Please design the shell of a 350 g children's robot, with a friendly face; 200 a year. Used indoors; the motors run warm.

Datum: floor under mid-axle; y rearward, z up, mm. Left is −x, as seen from in front of the face.

- Gearmotors inside both walls: axle z 32.5; M3 bolts y −20.5, z 23.75/41.25. An 8 × 5 nut plate stands behind each, x ±13.3.
- Ranger: Ø16 eyes x ±13, z 63; upper screws x ±20.5, z 71.25.
- Blade axis: y −48, z 51.5. Servo left, screws y −56.5/−28.5; M3 pivot right. Arms at x ±45.6–49 stop 17° down, 3.6 N.
- Belly z 19.2. Caster y −56, screws x ±7. Floor sensors 14 × 32, screws x ±28.5, y −73. Skid screws y 10/18, key y 29.
- Board tray: screws y −9/14, z 49.
- Battery deck: z 58.1, front screws x ±31.2, y −75.5.
- Lid: 24° front slope; rear screws x ±26, z 88.5.
- Rear wall: Ø19.8 switch z 32.5; USB z 65.5.

Nearly everything bolts to this shell, so it is one print with floor, face and walls together and an open top for assembly. PETG stands the motors' warmth. Side walls are 2.4 mm and the floor 2 mm.

It prints upright on its belly. Servo posts, pivot boss, ranger ribs and lid bosses all grow from the walls on sloping undersides. Only the two floor-sensor pockets, 1 mm deep, need supports under their roofs.

The blade's stops are lugs that stand 12 mm out from the side walls. They start level with the belly, so they print from the bed, and their faces slope to lie along the lowered arms.

The servo screws point into the left wall, so the right wall has 5 mm holes for the screwdriver. Two more in the rear wall reach the ranger's upper screws. The pivot's insert sits in a wall thickened by 5 mm. Eyebrows and smile stand 1 mm proud of the face.

The part in CadQuery (millimetres):

```python
"""Body. The shell with face and floor, open at the top."""

from math import cos, radians, sin, tan
import cadquery as cq

WHEEL_D = 65
AXLE_Z = WHEEL_D / 2
PIVOT_Z = 51.5
PIVOT_Y, CASTER_Y = -48, -56  # ahead of the axle
LIFT_RANGE = [-17, 40]  # from the stop lugs, just over the floor, to in front of the eyes
BODY_W, CREASE_Z, FOREHEAD_Z, RIM_Z, CORNER_R = 74, 46.5, 76, 94, 0.6
FACE_Y, REAR_Y, BELLY_Z = -86, 38, 19.2  # the cells lie in the nose and hold it down, the board lies open behind them
CHIN_ANGLE, ROOF_ANGLE = 20, 24
WALL, FLOOR = 2.4, 2
EYE_Z, EYE_PITCH, EYE_HOLE_D, EYE_PROUD = 63, 26, 16.5, 3
BROW_R, BROW_W, BROW_ARC = 11.8, 1.6, 90
SMILE_Z, SMILE_W, SMILE_H = 52.5, 11.5, 3.5
RELIEF = 1  # of eyebrows and smile
RELIEF_RAMP = 0.8  # their undersides slope
SIDE_X, INNER_X = BODY_W / 2, BODY_W / 2 - WALL
FLOOR_Z = BELLY_Z + FLOOR
CHIN_Y = FACE_Y + (CREASE_Z - BELLY_Z) * tan(radians(CHIN_ANGLE))
RIDGE_Y = FACE_Y + (RIM_Z - FOREHEAD_Z) / tan(radians(ROOF_ANGLE))
LEAD_IN, SLIP = 0.4, 0.2  # chamfer at the mouth of a seat; play a side of a printed seat
M3_CLEAR = 3.4
INSERT_D = 4
PILOT = {1.7: 1.35, 2.2: 1.8, 2.9: 2.3}  # holes for thread-forming screws
SHORT_PILOT_L, LONG_PILOT_L = 6, 7  # depth of the blind ones
SMALL_CLEAR = 2.6
ACCESS_D, WINDOW_CORNER_R = 5, 1.5  # holes for the screwdriver; corners of windows and slots
CABLE_SLOT, CABLE_SLOT_X, CABLE_SLOT_Y = (10, 6.5), 6.5, -29  # passes a three-way plug
STOP_H, STOP_ROOT_L, STOP_TIP_L = 7.6, 15, 8  # lugs on which the lowered arms rest
POST_LEAN, PIVOT_BOSS_W, PIVOT_BOSS_T = 50, 9, 5  # underside of the posts over the motors; boss for the pivot screw
USB_WINDOW = (12.5, 9)  # passes a mini-B plug
SWITCH_Z = 32.5
SWITCH_D = 19.8
SWITCH_KEY = (2, 1)
LID_SCREW_X, LID_SCREW_Z, LID_BOSS_W, LID_BOSS_T = 26, 88.5, 9, 6
CATCH_X, CATCH_Z, CATCH_W, CATCH_OUT, CATCH_H = 28, 71, 6, 2.5, 4.5  # behind the face, over the lid's hooks
BLADE_W = 98
ARM_END_R = 6
ARM_DROP = 45
ARM_OUT_X = BLADE_W / 2
TT_H = 22.4
TT_T = 18.8
TT_BOLT_AT, TT_BOLT_PITCH, TT_NUB_AT, TT_NUB_D, TT_BOSS_D = 20.5, 17.5, 11, 4, 7.2
MOTOR_BOLTS = [(-TT_BOLT_AT, AXLE_Z + side * TT_BOLT_PITCH / 2) for side in (-1, 1)]
NUT_PLATE_T = 5
NUT_PLATE_W = 8
NUT_PLATE_X = INNER_X - TT_T
SERVO_L = 23
SERVO_W = 12.2
SERVO_NOSE = 6
SERVO_HOLE_PITCH = 28
SERVO_BOSS_D = 11.6
SERVO_IDLER_D = 5.6
SERVO_BOSS_H = 8.3
SERVO_POST_W = 6
SERVO_X = SERVO_BOSS_H - SIDE_X
SERVO_MID = SERVO_L / 2 - SERVO_NOSE
SERVO_SCREWS_Y = [PIVOT_Y + SERVO_MID + side * SERVO_HOLE_PITCH / 2 for side in (-1, 1)]
CAN_L = 12
RANGER_HOLES = (41, 16.5)
PCB_T = 1.6
RANGER_RIB_X, RANGER_RIB_W, RANGER_RIB_H = 21, 5.6, 22
RANGER_Y = FACE_Y - EYE_PROUD + CAN_L
RANGER_SCREWS = [(side * RANGER_HOLES[0] / 2, EYE_Z + RANGER_HOLES[1] / 2) for side in (-1, 1)]  # the upper pair, which a driver reaches over the board
PIN_PITCH = 2.54
SOCKET_STRIP_H = 8.5
FLOOR_SENSOR_X = 28.5
FLOOR_SENSOR_Y = -73
FLOOR_SENSOR_SIZE = (14, 32)
FLOOR_SENSOR_NOSE = 10.3
SENSOR_SUNK, SENSOR_SEAT_L, SENSOR_BOSS_D, SENSOR_BOSS_H = 1, 5, 7, 7.8  # pocket in the belly; its roof ends behind the screw
FLOOR_SENSOR_TAIL = FLOOR_SENSOR_SIZE[1] - FLOOR_SENSOR_NOSE
CASTER_SCREW_PITCH = 14
CASTER_PILOT_D = 6
SKID_W = 6
SKID_SCREWS_Y, SKID_KEY_Y, SKID_KEY_L = (10, 18), 29, 6
TRAY_Z = AXLE_Z + TT_H / 2
TRAY_T = 2
PILLAR_Y, PILLAR_SIZE, PILLAR_H, TRAY_SCREW_Z = (-9, 14), (6.4, 7), (14.4, 8.8), 49  # front and rear; the front pair carries the deck
BOARD_BOSS_H = 3.6
BOARD_Z = TRAY_Z + TRAY_T + BOARD_BOSS_H
BOARD_TOP = BOARD_Z + PCB_T
TRAY_X = INNER_X - SLIP
PILLAR_X = TRAY_X - PILLAR_SIZE[0] / 2
DECK_Z = TRAY_Z + PILLAR_H[0]
CURB_H = 2
DECK_SCREWS_Y, DECK_EAR = (-75.5, PILLAR_Y[0]), 3.5  # ahead of the cell holder and behind it, so that deck, holder and cells lift out as one
USB_SIZE = (7.7, 9.2, 4)
USB_Z = BOARD_TOP + SOCKET_STRIP_H + PIN_PITCH + PCB_T + USB_SIZE[2] / 2
X, Y, Z = cq.Vector(1, 0, 0), cq.Vector(0, 1, 0), cq.Vector(0, 0, 1)


def seat(d, depth, direction, *points):
    """Holes with a lead-in, running in the given direction from each point."""
    tools = []
    for point in points:
        mouth = cq.Vector(*point)
        tools.append(cq.Solid.makeCylinder(d / 2, depth, mouth, direction))
        tools.append(cq.Solid.makeCone(d / 2 + LEAD_IN, d / 2, LEAD_IN, mouth, direction))
    return cq.Workplane("XY").newObject(tools)


def slot(size, depth):
    """A rectangular hole with a lead-in, down from the origin."""
    mouth = (
        cq.Workplane("XY")
        .box(size[0] + 2 * LEAD_IN, size[1] + 2 * LEAD_IN, 2 * LEAD_IN)
        .faces("<Z").edges().chamfer(LEAD_IN)
    )
    return cq.Workplane("XY").rect(*size).extrude(-depth).union(mouth)


def face_relief():
    """Eyebrows and smile, standing out toward -y from y = 0."""
    marks = []
    outer, inner = BROW_R, BROW_R - BROW_W - RELIEF_RAMP / 2
    across, up = sin(radians(BROW_ARC / 2)), cos(radians(BROW_ARC / 2))
    for side in (-1, 1):
        x = side * EYE_PITCH / 2
        marks.append(
            cq.Workplane("XZ")
            .moveTo(x + outer * across, EYE_Z + outer * up)
            .threePointArc((x, EYE_Z + outer), (x - outer * across, EYE_Z + outer * up))
            .lineTo(x - inner * across, EYE_Z + inner * up)
            .threePointArc((x, EYE_Z + inner), (x + inner * across, EYE_Z + inner * up))
            .close()
        )
    marks.append(
        cq.Workplane("XZ")
        .moveTo(-SMILE_W / 2, SMILE_Z)
        .threePointArc((0, SMILE_Z - SMILE_H - RELIEF_RAMP / 2), (SMILE_W / 2, SMILE_Z))
        .close()
    )
    relief = cq.Workplane("XY")
    for mark in marks:
        ramp = cq.Solid.extrudeLinear(mark.val(), [], cq.Vector(0, -2 * RELIEF, 2 * RELIEF_RAMP))
        relief.add(mark.extrude(RELIEF).intersect(cq.Workplane(obj=ramp)))
    return relief


def stop_lug():
    """The right lug. Its sloping face lies along the back of the arm's crank when the blade is down."""
    lean = radians(ARM_DROP - LIFT_RANGE[0])
    toe = PIVOT_Y + ARM_END_R / sin(lean) - (PIVOT_Z - BELLY_Z) / tan(lean)
    return (
        cq.Workplane("YZ", origin=(SIDE_X, 0, 0))
        .polyline([(toe, BELLY_Z), (toe + STOP_ROOT_L, BELLY_Z), (toe + STOP_ROOT_L, BELLY_Z + STOP_H),
                   (toe + STOP_H / tan(lean), BELLY_Z + STOP_H)])
        .close()
        .extrude(ARM_OUT_X - SIDE_X)
        .edges("|Z").edges(">X")
        .chamfer(STOP_ROOT_L - STOP_TIP_L)
    )


def sensor_pocket():
    """The room for a floor sensor, about its screw on the belly: cheeks that clock the board, and a window for its solder tails."""
    half, tail = FLOOR_SENSOR_SIZE[0] / 2 + SLIP, FLOOR_SENSOR_TAIL + SLIP
    roof = FLOOR - SENSOR_SUNK
    window = (
        cq.Workplane("XZ", origin=(0, tail, 0))
        .polyline([(-half, SENSOR_SUNK), (half, SENSOR_SUNK), (half - roof, FLOOR), (-half + roof, FLOOR)])
        .close()
        .extrude(tail - SENSOR_SEAT_L)
    )
    return (
        cq.Workplane("XZ", origin=(0, tail, 0))
        .polyline([(-half - LEAD_IN, 0), (half + LEAD_IN, 0), (half, LEAD_IN), (half, SENSOR_SUNK),
                   (-half, SENSOR_SUNK), (-half, LEAD_IN)])
        .close()
        .extrude(FLOOR_SENSOR_SIZE[1])
        .union(window)
    )


front, rear = FACE_Y + WALL, REAR_Y - WALL
inner_crease = CREASE_Z + WALL * tan(radians(CHIN_ANGLE / 2))
inner_chin = front + (inner_crease - FLOOR_Z) * tan(radians(CHIN_ANGLE))
relief, lug, pocket = face_relief(), stop_lug(), sensor_pocket()
body = (
    cq.Workplane("YZ")
    .polyline([(CHIN_Y, BELLY_Z), (REAR_Y, BELLY_Z), (REAR_Y, RIM_Z), (RIDGE_Y, RIM_Z),
               (FACE_Y, FOREHEAD_Z), (FACE_Y, CREASE_Z)])
    .close()
    .extrude(SIDE_X, both=True)
    .edges().filter(lambda e: abs(e.tangentAt(0).z) > 0.9)
    .fillet(CORNER_R)
)
room = (
    cq.Workplane("YZ")
    .polyline([(inner_chin, FLOOR_Z), (rear, FLOOR_Z), (rear, RIM_Z), (front, RIM_Z), (front, inner_crease)])
    .close()
    .extrude(INNER_X, both=True)
)
body = (
    body.cut(room)
    .edges().filter(lambda e: e.Center().z > FOREHEAD_Z and abs(e.tangentAt(0).z) < 0.9
                    and abs(e.Center().x) < INNER_X + 0.1 and front - 0.1 < e.Center().y < rear + 0.1)
    .chamfer(LEAD_IN)  # mouth for the lid
)
body = body.union(relief.translate((0, FACE_Y, 0))).union(lug).union(lug.mirror("YZ"))

# Two ribs behind the face carry the ranger
rib_low, rib_high = EYE_Z - RANGER_RIB_H / 2, EYE_Z + RANGER_RIB_H / 2
for side in (-1, 1):
    body = body.union(
        cq.Workplane("YZ", origin=(side * RANGER_RIB_X, 0, 0))
        .polyline([(front, rib_low - (RANGER_Y - front)), (RANGER_Y, rib_low), (RANGER_Y, rib_high), (front, rib_high)])
        .close()
        .extrude(RANGER_RIB_W / 2, both=True)
    )
body = body.cut(seat(EYE_HOLE_D, RANGER_Y - FACE_Y, -Y, *[(side * EYE_PITCH / 2, RANGER_Y, EYE_Z) for side in (-1, 1)]))
body = body.cut(seat(PILOT[1.7], SHORT_PILOT_L, -Y, *[(x, RANGER_Y, z) for x, z in RANGER_SCREWS]))
body = body.cut(
    cq.Workplane("XZ", origin=(0, REAR_Y, 0)).pushPoints(RANGER_SCREWS).circle(ACCESS_D / 2).extrude(WALL)
)

# Two catches behind the face hold the lid's front down
for side in (-1, 1):
    body = body.union(
        cq.Workplane("YZ", origin=(side * CATCH_X, 0, 0))
        .polyline([(front, CATCH_Z), (front + CATCH_OUT, CATCH_Z + CATCH_OUT), (front + CATCH_OUT, CATCH_Z + CATCH_H),
                   (front, CATCH_Z + CATCH_H)])
        .close()
        .extrude(CATCH_W / 2, both=True)
    )

# Two corbels in the front corners carry the battery deck, which butts against their shoulders
corbel_x, corbel_low = TRAY_X - PILLAR_SIZE[0], DECK_Z - LONG_PILOT_L
for side in (-1, 1):
    corbel = (
        cq.Workplane("XZ", origin=(0, front, 0))
        .polyline([(side * INNER_X, corbel_low - (INNER_X - corbel_x)), (side * INNER_X, DECK_Z + CURB_H),
                   (side * corbel_x, DECK_Z + CURB_H), (side * corbel_x, corbel_low)])
        .close()
        .extrude(-(DECK_SCREWS_Y[0] + DECK_EAR - front))
    )
    ear = (
        cq.Workplane("XY", origin=(side * PILLAR_X, DECK_SCREWS_Y[0], DECK_Z))
        .rect(PILLAR_SIZE[0] + 2 * SLIP, 2 * (DECK_EAR + SLIP))
        .extrude(CURB_H)
    )
    body = body.union(corbel).cut(ear)
    body = body.cut(seat(PILOT[2.2], LONG_PILOT_L, -Z, (side * PILLAR_X, DECK_SCREWS_Y[0], DECK_Z)))

# Servo bay in the left wall, pivot seat and screwdriver holes in the right
post_low = TRAY_Z + SLIP
for side in (-1, 1):
    post_y = PIVOT_Y + SERVO_MID + side * ((SERVO_L + SERVO_POST_W) / 2 + SLIP)
    body = body.union(
        cq.Workplane("XZ", origin=(0, post_y, 0))
        .polyline([(-INNER_X, post_low), (SERVO_X, post_low + (SERVO_X + INNER_X) / tan(radians(POST_LEAN))),
                   (SERVO_X, PIVOT_Z + SERVO_W / 2), (-INNER_X, PIVOT_Z + SERVO_W / 2)])
        .close()
        .extrude(SERVO_POST_W / 2, both=True)
    )
body = body.cut(
    cq.Workplane("YZ", origin=(-SIDE_X, PIVOT_Y, PIVOT_Z)).circle(SERVO_BOSS_D / 2 + SLIP).extrude(WALL)
)
body = body.cut(seat(SERVO_IDLER_D + 2 * SLIP, WALL, -X, (-INNER_X, PIVOT_Y + SERVO_NOSE, PIVOT_Z)))
body = body.cut(seat(PILOT[2.2], LONG_PILOT_L, -X, *[(SERVO_X, y, PIVOT_Z) for y in SERVO_SCREWS_Y]))
body = body.cut(
    cq.Workplane("YZ", origin=(INNER_X, 0, 0))
    .pushPoints([(y, PIVOT_Z) for y in SERVO_SCREWS_Y])
    .circle(ACCESS_D / 2)
    .extrude(WALL)
)
body = body.union(
    cq.Workplane("XZ", origin=(0, PIVOT_Y, 0))
    .polyline([(INNER_X, post_low), (INNER_X, PIVOT_Z + PIVOT_BOSS_W / 2), (INNER_X - PIVOT_BOSS_T, PIVOT_Z + PIVOT_BOSS_W / 2),
               (INNER_X - PIVOT_BOSS_T, post_low + PIVOT_BOSS_T / tan(radians(POST_LEAN)))])
    .close()
    .extrude(PIVOT_BOSS_W / 2, both=True)
)
body = body.cut(seat(INSERT_D, WALL + PIVOT_BOSS_T, -X, (SIDE_X, PIVOT_Y, PIVOT_Z)))

# Gearmotor seats, slots for the nut plates and the tray's screw holes
nut_slot = slot((NUT_PLATE_T + 2 * SLIP, NUT_PLATE_W + 2 * SLIP), FLOOR)
for side in (-1, 1):
    body = body.cut(seat(TT_BOSS_D + 2 * SLIP, WALL, X * side, (side * INNER_X, 0, AXLE_Z)))
    body = body.cut(seat(TT_NUB_D + 2 * SLIP, WALL, X * side, (side * INNER_X, -TT_NUB_AT, AXLE_Z)))
    body = body.cut(nut_slot.translate((side * (NUT_PLATE_X - NUT_PLATE_T / 2), -TT_BOLT_AT, FLOOR_Z)))
body = body.cut(
    cq.Workplane("YZ").pushPoints(MOTOR_BOLTS).circle(M3_CLEAR / 2).extrude(SIDE_X, both=True)
)
body = body.cut(
    cq.Workplane("YZ")
    .pushPoints([(y, TRAY_SCREW_Z) for y in PILLAR_Y])
    .circle(SMALL_CLEAR / 2)
    .extrude(SIDE_X, both=True)
)

# Floor: sensor pockets and bosses, cable slots, seats of caster and skid
body = body.union(
    cq.Workplane("XY", origin=(0, 0, FLOOR_Z))
    .pushPoints([(side * FLOOR_SENSOR_X, FLOOR_SENSOR_Y) for side in (-1, 1)])
    .circle(SENSOR_BOSS_D / 2)
    .extrude(SENSOR_BOSS_H)
)
for side in (-1, 1):
    body = body.cut(pocket.translate((side * FLOOR_SENSOR_X, FLOOR_SENSOR_Y, BELLY_Z)))
    body = body.cut(seat(PILOT[2.9], FLOOR - SENSOR_SUNK + SENSOR_BOSS_H, Z,
                         (side * FLOOR_SENSOR_X, FLOOR_SENSOR_Y, BELLY_Z + SENSOR_SUNK)))
    body = body.cut(
        cq.Workplane("XY", origin=(side * CABLE_SLOT_X, CABLE_SLOT_Y, BELLY_Z))
        .rect(*CABLE_SLOT)
        .extrude(FLOOR)
        .edges("|Z").fillet(WINDOW_CORNER_R)
    )
body = body.cut(
    cq.Workplane("XY", origin=(0, 0, BELLY_Z))
    .pushPoints([(side * CASTER_SCREW_PITCH / 2, CASTER_Y) for side in (-1, 1)] + [(0, y) for y in SKID_SCREWS_Y])
    .circle(SMALL_CLEAR / 2)
    .extrude(FLOOR)
)
body = body.cut(seat(CASTER_PILOT_D + 2 * SLIP, FLOOR, Z, (0, CASTER_Y, BELLY_Z)))
body = body.cut(
    slot((SKID_W + 2 * SLIP, SKID_KEY_L + 2 * SLIP), FLOOR)
    .rotate((0, 0, 0), (1, 0, 0), 180)
    .translate((0, SKID_KEY_Y, BELLY_Z))
)

# Rear wall: switch, USB window and the lid's bosses
body = body.cut(
    cq.Workplane("XZ", origin=(0, REAR_Y, SWITCH_Z + SWITCH_D / 2))
    .rect(SWITCH_KEY[0] + 2 * SLIP, 2 * (SWITCH_KEY[1] + SLIP))
    .extrude(WALL)
)
body = body.cut(
    cq.Workplane("XZ", origin=(0, REAR_Y, USB_Z))
    .rect(*USB_WINDOW)
    .extrude(WALL)
    .edges("|Y").fillet(WINDOW_CORNER_R)
)
body = body.cut(seat(SWITCH_D + 2 * SLIP, WALL, -Y, (0, REAR_Y, SWITCH_Z)))
boss_y, boss_low = REAR_Y - LID_BOSS_T, LID_SCREW_Z - LID_BOSS_W / 2
for side in (-1, 1):
    body = body.union(
        cq.Workplane("YZ", origin=(side * LID_SCREW_X, 0, 0))
        .polyline([(boss_y, boss_low), (rear, boss_low - (rear - boss_y)), (rear, boss_low + LID_BOSS_W),
                   (boss_y, boss_low + LID_BOSS_W)])
        .close()
        .extrude(LID_BOSS_W / 2, both=True)
    )
    body = body.cut(seat(INSERT_D, LID_BOSS_T, -Y, (side * LID_SCREW_X, REAR_Y, LID_SCREW_Z)))

result = body
```
